- Joins a lift's guide blocks, its column and its drive.
- Datum: the blocks' mounting plane, the middle between the rails, and the centre line of the lower blocks.
- Four blocks, 60 mm wide, stand at ±110 mm and at heights 0 and 290 mm. Each has four M8 threads at 40 x 40 mm, reached from the front.
- A square column, 150 mm wide, is welded centrally to the front, from 22 mm up.
- The ball nut's bracket, 140 mm wide, bolts to the rear with four M10 at ±18 and ±52 mm, 29 mm below datum. Peak lift force is 8 kN, on the screw's axis 56 mm behind datum.
- Two Ø40 mm buffers at ±110 mm meet the lower edge, 58 mm below datum.
- Each block is loaded with up to 3.5 kN.
- The block seats must be in one plane after welding.
- Room: 330 mm wide. 200 a year.

One flat plate does all four jobs: S235, 296 x 401 x 20 mm, laser cut and drilled. The column is welded to its front, and the blocks and the nut's bracket bolt to its rear.

The width covers both blocks and leaves the M8 heads outside the column. The inner screws stand at 90 mm and the column ends at 75 mm, so a key gets in.

An upper block's 3.5 kN acts 35 mm outside the column's wall, which is 122.5 N·m. Over a strip 100 mm wide and 19 mm thick that gives 20 MPa. The lower blocks' middle is 22 mm below the column's foot, so their load acts 41 mm from its corner: 145 N·m and 24 MPa. The 19 mm edge at the blocks also gives the buffers something broad to land on.

The nut bends the plate hardest. Its 8 kN acts 65 mm behind the plate's middle, which is 520 N·m at the column's foot. If only the column's 150 mm of width carry it, 20 mm thick, that gives 52 MPa. S235 of this thickness yields at 225 MPa.

Welding pulls a plate out of flat. Two strips, from 79.9 mm outward, are therefore milled 1 mm deep afterwards, in one setting. The strip between them stays as rolled and takes the bracket. Block holes are 9 mm and bracket holes 11 mm, which leaves play for alignment. Sideways the steps of the milled strips stand only 0.1 mm from the blocks, so the rails may be at most 0.2 mm too close together.

The model, in FreeCAD:

```python
"""Carriage.

x runs across from the middle, y up from the lower edge, z forward from the unmilled rear face.
The brief's datum is at y = 58, z = 1. Heights in the constants count from the floor."""

import FreeCAD as App
import Part
from FreeCAD import Vector

POST_Y = 110
SEAT = 1
BLOCK, BLOCK_BOLTS, BLOCK_Z = (98, 60, 45), 40, (268, 558)  # HGH30CA
CARRIAGE_Z, CARRIAGE_W, CARRIAGE_T = (210, 611), 296, 20
NUT_Z = 219
BRACKET_T = 40
BRACKET_BOLT_Y = (-52, -18, 18, 52)
CLEAR = {3: 3.4, 4: 4.5, 5: 5.5, 6: 6.6, 8: 9, 10: 11, 12: 13.5, 16: 17.5}


def clearance(at, m):
    return [Part.makeCylinder(CLEAR[m] / 2, CARRIAGE_T + 2, Vector(x, y, -1)) for x, y in at]


def corners(w, h, x=0, y=0):
    return [(x + a * w / 2, y + b * h / 2) for a, b in ((-1, -1), (1, -1), (1, 1), (-1, 1))]


def block(x0, x1, y0, y1, z0, z1):
    return Part.makeBox(abs(x1 - x0), abs(y1 - y0), abs(z1 - z0), Vector(min(x0, x1), min(y0, y1), min(z0, z1)))


BLOCK_HOLES = [p for y in (-POST_Y, POST_Y) for z in BLOCK_Z for p in corners(BLOCK_BOLTS, BLOCK_BOLTS, y, z - CARRIAGE_Z[0])]
CARRIAGE_HOLES = [*clearance(BLOCK_HOLES, 8),
                  *clearance([(y, NUT_Z + BRACKET_T / 2 - CARRIAGE_Z[0]) for y in BRACKET_BOLT_Y], 10)]

h = CARRIAGE_Z[1] - CARRIAGE_Z[0]
carriage = block(-CARRIAGE_W / 2, CARRIAGE_W / 2, 0, h, 0, CARRIAGE_T)
carriage = carriage.makeFillet(6, [e for e in carriage.Edges if e.BoundBox.ZLength > CARRIAGE_T / 2])
for s in (-1, 1):
    carriage = carriage.cut(block(s * (POST_Y - BLOCK[1] / 2 - 0.1), s * CARRIAGE_W, -1, h + 1, -1, SEAT))
carriage = carriage.cut(CARRIAGE_HOLES)

result = carriage.removeSplitter()
Part.show(result)
```
